The tilt belt of a robot's wrist runs in an open chamber on its left side and needs a lid against coolant.

Use the wrist centre as datum: x to the tool, z up, y outward. The chamber's face is at y 54, with a foam gasket on it that is 1 mm thick when squeezed. The lid's foot follows arcs joined by tangents: radius 43.7 at (0, 0), 22 at (−116, ±24.4) and 46 at (−95, 0). M3 threads: (38.5, 0), (−41, ±39.5), (−124, ±39).

Pulleys turn at x 0 and x −105, on z 0. Their end screws reach y 63.55. The wrist rolls about the x axis, and with the arm folded its neighbour comes as near as 77 mm to that axis. The lid carries no load. Paint to match; 1,200 a year.

The lid is squeezed between two moving things: screw heads at y 63.55 inside and a neighbour 77 mm from the roll axis outside. With a 2.6 mm wall I set the top at y 67. The ceiling is then at 64.4, which leaves 0.85 mm over the screws.

A square-edged lid of that height would reach √(67² + 46.4²) = 81.5 mm and hit the arm. So the sides lean in right above a 1 mm skirt, and the top is crowned to a 160 mm radius. The widest corner then stays within about 73 mm.

I mould it in PC-ABS, which is light at the end of the arm and takes paint. Each of the five screws passes a metal sleeve in a 5 mm hole. The sleeve stands on the casting, so the plastic only carries the gasket's push, through 2 mm of material under the sleeve's flange.

The part in build123d (millimetres):

```python
"""Left wrist cover."""

import math
from collections import namedtuple
from functools import cache
from build123d import *

LIMITERS = {3: (5, 2), 4: (6.4, 2.4)}
CAP_HEAD = {2: 3.8, 3: 5.5, 4: 7, 5: 8.5, 6: 10, 10: 16}
GASKET = 1
WRIST_HALF = 54
WRIST_NOSE_R = 47
WRIST_COVER_BACK = {1: (-116, -141), -1: (-153, -182)}  # left and right: centre of the corners, and end
WRIST_COVER_SCREWS = {1: [(38.5, 0), (-41, 39.5), (-124, 39), (-41, -39.5), (-124, -39)],
                      -1: [(38.5, 0), (-28, 39), (-94, 40.5), (-158, 41), (-28, -39), (-94, -40.5), (-158, -41)]}
AXES = {"x": lambda u, v, w: Vector(w, u, v), "y": lambda u, v, w: Vector(u, w, v), "z": lambda u, v, w: Vector(u, v, w)}


def polar(r, degrees, centre=(0, 0)):
    return centre[0] + r * math.cos(math.radians(degrees)), centre[1] + r * math.sin(math.radians(degrees))


def grown(circles, by):
    return [(u, v, r + by) for u, v, r in circles]


def bearings_on(circles):
    """For each circle of an outline: the bearing at which its arc starts, and the arc's sweep."""
    normal = [math.degrees(math.atan2(b[1] - a[1], b[0] - a[0]) - math.acos((a[2] - b[2]) / math.dist(a[:2], b[:2])))
              for a, b in zip(circles, circles[1:] + circles[:1])]
    return [(c, start, (end - start) % 360 if c[2] > 0 else -((start - end) % 360)) for c, start, end in zip(circles, normal[-1:] + normal, normal)]


def arcs(circles):
    """Start, middle and end of the arc that an outline takes from each of its circles, anticlockwise."""
    turns = min(bearings_on(circles), bearings_on(circles[::-1]), key=lambda t: round(sum(abs(sweep) for _, _, sweep in t)))
    return [[polar(r, start + sweep * f, (u, v)) for f in (0, 0.5, 1)] for (u, v, r), start, sweep in turns]


def outline(circles, axis, at):
    if len(circles) == 1:
        u, v, r = circles[0]
        return Wire.make_circle(r, Plane(AXES[axis](u, v, at), AXES[axis](-1, 0, 0), AXES[axis](0, 0, 1)))
    turns = [[AXES[axis](*p, at) for p in arc] for arc in arcs(circles)]
    return Wire([e for a, b in zip(turns, turns[1:] + turns[:1]) for e in (Edge.make_three_point_arc(*a), Edge.make_line(a[2], b[0]))])


def lofted(levels, axis="y", ruled=False):
    """A body through outlines: (place along the axis, circles)."""
    return Solid.make_loft([outline(circles, axis, at) for at, circles in levels], ruled)


def spun(profile, axis="z", centre=(0, 0)):
    """A section of (radius, place) points turned about an axis; a pair of points in a list is an arc through the first to the second."""
    at = lambda p: AXES[axis](centre[0] - p[0], centre[1], p[1])
    ends = [p[1] if isinstance(p, list) else p for p in profile]
    edges = [Edge.make_three_point_arc(at(a), at(b[0]), at(b[1])) if isinstance(b, list) else Edge.make_line(at(a), at(b))
             for a, b in zip(ends, profile[1:] + profile[:1])]
    return Solid.revolve(Face(Wire(edges)), 360, Axis(AXES[axis](*centre, 0), AXES[axis](0, 0, 1)))


def rod(d, axis, start, end, centre=(0, 0), end_d=None):
    return spun([(0, start), (d / 2, start), ((end_d or d) / 2, end), (0, end)], axis, centre)


def wrist_cover_outline(side, inset=0.0):
    corner, end = WRIST_COVER_BACK[side]
    high = 46.4 if side > 0 else 47.2
    return grown([(0, 0, WRIST_NOSE_R - 3.3), (corner, high - 22, 22), (end + 46, 0, 46), (corner, 22 - high, 22)], -inset)


COVER_WALL, COVER_BLEND = 2.6, 4
Cover = namedtuple("Cover", "skin room wells")


def well(axis, point, size, face, seat, top):
    """The hole for a screw's sleeve from the cover's face, and the well for its head from seat on."""
    r, wide = LIMITERS[size][0] / 2, CAP_HEAD[size] / 2 + 0.7
    return spun([(0, face), (r, face), (r, seat), (wide, seat), (wide + abs(top - seat) * 0.03, top), (0, top)], axis, point)


def boss(axis, point, size, face, top):
    d = CAP_HEAD[size] + 5.4
    return rod(d, axis, face, top, point, end_d=d + abs(top - face) * 0.07)


def lid(rim, y, skirt, high, inset, crown, size, screws, seat):
    """A cover on the face y: a short skirt, a chamfer, and a top that is crowned by crown(wall) and blends into it."""
    slope = inset / (high - skirt)
    shape = lambda wall, low: lofted([(y - low, grown(rim, -wall + 0.05 * low)), (y + skirt - wall * 0.2 * skirt, grown(rim, -wall - 0.1)),
                                      (y + high + 4 - wall * 0.4, grown(rim, -wall - inset - 4 * slope))], "y", True) & crown(wall)
    room = shape(COVER_WALL, 1).cut(*[boss("y", p, size, y - 2, y + 30) for p in screws])
    skin = shape(0, 0)
    return Cover(fillet(skin.faces().sort_by(Axis.Y)[-1].edges(), COVER_BLEND), room, [well("y", p, size, y - 2, seat, y + 30) for p in screws])


WRIST_COVER_FACE, WRIST_COVER_SEAT, WRIST_COVER_TOP = WRIST_HALF + GASKET, WRIST_HALF + GASKET + LIMITERS[3][1], 67


@cache
def wrist_cover(side):
    """Drawn on the left; the right cover is then mirrored."""
    crown = lambda wall: rod(2 * (160 - wall), "x", -200, 60, (WRIST_COVER_TOP - 160, 0))
    return lid(wrist_cover_outline(side), WRIST_COVER_FACE, 1, 8.5, 11.5, crown, 3, WRIST_COVER_SCREWS[side], WRIST_COVER_SEAT)


cover = wrist_cover(1)

with BuildPart() as piece:
    add(cover.skin)
    add(cover.room, mode=Mode.SUBTRACT)
    add(cover.wells, mode=Mode.SUBTRACT)

result = piece.part
```
